A fluoroplastic piston in a hand dispenser needs a stiffener inside it, because the plastic is soft when steam sterilised at 121 °C. The plastic is moulded round the stiffener. Heights are from the piston's lower end.

- Piston: 18.1 mm in diameter and 141.5 mm long, with 0.15 mm of clearance on each side in a glass cylinder.
- The top 12 mm of the piston is a socket for its drive and must stay free.
- A ring groove near the lower end has a floor 13.7 mm in diameter; some plastic must remain under it.
- Axial load: 30 N in either direction.
- The user lifts the piston at every stroke, so keep the stiffener under 50 g.
- Reagent vapour and steam reach it.
- 20,000 a year.

With so little clearance in the glass, bending matters more than strength. A 12 × 1 mm tube in 316 stainless steel has a second moment of 527 mm⁴. At 193 GPa it is about 30 times as stiff as the ETFE round it, taken at 0.8 GPa.

The 12 mm diameter leaves 0.85 mm of plastic under the ring groove. A solid bar of that diameter would weigh about 117 g; the tube weighs 36 g. Its 34.6 mm² section sees under 1 MPa at 30 N.

It is 129.5 mm long, from the piston's lower end to the floor of the drive's socket. Grade 316 bears steam; its life in acid and bleach vapour is to be tested.

The shape needs no more than drawn tube cut to length. Tumbling then takes off the burrs, which would otherwise cut into the plastic as it shrinks on.

The part in FreeCAD (millimetres):

```python
"""Piston core."""

import FreeCAD as App
import Part
from FreeCAD import Vector

WALL = 2
RIM_Z = 240
FLOOR_H = 41
CORE_D = 12
CORE_WALL = 1
SWIVEL_DEPTH = 12
SEAL_FLOOR = 2
SLEEVE_Z = 294.5
SLEEVE_H = 137
ADJUST_ROOM = 1.5
ADJUST_DROP = 3.5
FLOOR_Z = RIM_Z + FLOOR_H
SEAT_Z = SLEEVE_Z + SLEEVE_H
ADJUST_Z = SEAT_Z - ADJUST_DROP - ADJUST_ROOM - WALL
PISTON_L = ADJUST_Z - FLOOR_Z - SEAL_FLOOR
CORE_L = PISTON_L - SWIVEL_DEPTH
d = CORE_D
wall = CORE_WALL
length = CORE_L

part = Part.makeCylinder(d / 2, length)
part = part.cut(Part.makeCylinder(d / 2 - wall, length))

result = part
Part.show(result)
```
